- The compartment in which a delivery robot carries one order: up to 10 kg, or a box 260 × 220 × 300 deep. Wiped with a wet cloth.
- Datum: middle of the mouth's lower edge, on the underside.
- Support: three rubber strips, 200 × 30, centred 31, 176 and 321 behind the mouth.
- Frame in front: opening 320 × 256, corner radius 15, its lower edge at height 12, ending 1 ahead of the mouth.
- Back fixing: a flange 378 behind the mouth, with 2.9 tapping screws at height 40, 60 to each side.
- Across the mouth a ramp is bonded in, 24.5 long and 10 high above the floor. It needs a seat 1 deep.
- Room: 331 between uprights, 273 above the strips.
- 4,000 a year.

A box without seams wipes clean and keeps liquid in, so I mould the liner in one piece of ABS, 3 mm thick. The core leaves through the mouth, and every wall needs draft. The floor has to stay level for the load. The part therefore lies tilted by 1° in the mould, and the roof takes both drafts, 2° in all.

Outside it measures 326 × 271 at the mouth, which fits the room, and is 366 deep. Inside, the back is still 307 wide and 252 high. With 15 mm corners the floor there is flat over 277, enough for the 260 box.

The floor lies 9 mm below the frame's opening, but the mouth itself is open, and the frame ends 1 ahead of it. Only the ramp makes the liner a tray, 10 deep, so its bond must run without a gap along floor and sides. A rebate 1 deep in floor and sides locates the bonded ramp.

Two bosses, 12 long, reach back to the flange, with cored holes for the screws. The strips carry the weight, so the floor needs no ribs.

The model, in CadQuery:

```python
"""Bay liner."""

import math
import cadquery as cq

DRAFT = 1
BAY_W = 320
BAY_H = 256
BAY_R = 15
LINER_Y = (-171, 195)
LINER_T = 3
LINER_DROP = 12
RAMP_H = 10
RAMP_ANGLE = 25
RAMP_CREST_Y = 3
RAMP_SINK = 1
LINER_SCREW_X, LINER_SCREW_Z, LINER_BOSS = 60, 40, 12
LINER_TAB_Y = LINER_Y[1] + LINER_BOSS
PILOT = 2.3
SIDES = (-1, 1)
FRONT = (0, -1, 0)


def slope(degrees):
    return math.tan(math.radians(degrees))


def peg(where, way, d, length, taper):
    """Round bosses or holes that narrow along way by taper degrees."""
    cone = cq.Solid.makeCone(d / 2, d / 2 - length * slope(taper), length, cq.Vector(*where), cq.Vector(*way))
    return cq.Workplane(obj=cone)


def liner_body(inset=0):
    """A tub about the middle of its mouth's lower edge. Its floor is level, so its roof has the draft of both."""
    depth, width, height = LINER_Y[1] - LINER_Y[0] - inset, BAY_W + 2 * (LINER_T - inset), BAY_H + LINER_DROP + LINER_T - 2 * inset
    sections = []
    for y in (0, depth):
        less = 2 * y * slope(DRAFT)
        section = cq.Sketch().rect(width - less, height - less).vertices().fillet(BAY_R + LINER_T - inset).reset()
        sections.append(section.moved(cq.Location(cq.Vector(0, inset + (height - less) / 2, -y))))
    return (
        cq.Workplane("XZ")
        .placeSketch(*sections)
        .loft(ruled=True)
        .faces(">Y")
        .edges()
        .fillet(BAY_R - inset)
    )


tip = LINER_TAB_Y - LINER_Y[0]
crest = LINER_T + RAMP_H
toe = RAMP_CREST_Y + RAMP_H / slope(RAMP_ANGLE)

# seat of the bonded ramp
rebate = (
    cq.Workplane("YZ")
    .polyline([(0, 0), (toe, 0), (toe, LINER_T), (RAMP_CREST_Y, crest), (0, crest)])
    .close()
    .extrude(BAY_W, both=True)
    .intersect(liner_body(LINER_T - RAMP_SINK))
)

liner = liner_body().cut(liner_body(LINER_T)).cut(rebate)
for s in SIDES:
    screw = (s * LINER_SCREW_X, tip, LINER_SCREW_Z)
    liner = liner.union(peg(screw, FRONT, 6.5, LINER_BOSS, -2 * DRAFT))
    liner = liner.cut(peg(screw, FRONT, PILOT + 0.2, 10, 1.6))
liner = liner.union(peg((0, tip + 2, BAY_H / 2), FRONT, 4, LINER_BOSS + 2, -DRAFT))  # stub of the sprue

result = liner
```
